Two legs of a football table, one under each long side, need a tie that stops the table from swaying across its width. Their inner faces are 750 mm apart. At the tie's centre, 401 mm above the floor, each leg is 40 mm thick and 104 mm wide, measured level, and its middle line leans by 22°; it may be pocketed up to 10 mm deep, and one M10 bolt can pass through it. A 200 N push at the handles puts up to 32 Nm on each end joint. Customers assemble it with a hex key, in dry or damp rooms, and 4,000 a year are wanted.

With one bolt at each end, stiffness comes from the depth of the joint. The bar is beech, 35 x 80 mm, with its 80 mm along the leg. When the table is pushed, the end bears on one edge while the bolt pulls at the middle, 40 mm away: 32 Nm / 40 mm = 800 N, easy for an M10.

The length is 770 mm, so each end enters its pocket by 10 mm and cannot turn. The pocket needs about 1 mm of room at each 35 mm edge, because beech swells across the grain.

A screw into end grain would not survive repeated assembly, so a steel barrel nut, 14 x 30 mm, sits 40 mm from each end. The wood behind it sees about 3 MPa. Its hole is drilled from below and stops at 55 mm, which centres the nut on the bolt and leaves the top clean. The bar is sawn, jig-drilled and painted black.

The part in FreeCAD (millimetres):

```python
"""Crossbar."""

import FreeCAD as App
import Part
from FreeCAD import Vector

INNER = 365
SIDE_T = 25
OUTER = INNER + SIDE_T
FIT = 0.2
BAR_R, MORTISE = 4, 10
LEG_REBATE = 15
BOLT_HOLE = 10.5
LEG_Y = OUTER - LEG_REBATE
CROSS_T = 35
CROSS_H = 80
CROSS_END, CROSS_BORE = LEG_Y + MORTISE, 63
BARREL_D, BARREL_L, BARREL_IN = 14, 30, 40

BARREL_Y = CROSS_END - BARREL_IN

bar = Part.makeBox(
    CROSS_T, 2 * CROSS_END, CROSS_H, Vector(-CROSS_T / 2, -CROSS_END, -CROSS_H / 2)
)
long_edges = [e for e in bar.Edges if e.BoundBox.YLength > CROSS_END]
bar = bar.makeFillet(BAR_R, long_edges)

holes = []
for side in (1, -1):
    # blind holes for the barrel nuts, from below
    holes.append(
        Part.makeCylinder(
            (BARREL_D + FIT) / 2,
            (CROSS_H + BARREL_L) / 2,
            Vector(0, side * BARREL_Y, -CROSS_H / 2),
        )
    )
    # blind bolt holes, from the ends
    holes.append(
        Part.makeCylinder(
            BOLT_HOLE / 2,
            CROSS_BORE,
            Vector(0, side * CROSS_END, 0),
            Vector(0, -side, 0),
        )
    )

for hole in holes:
    bar = bar.cut(hole)

result = bar
Part.show(result)
```
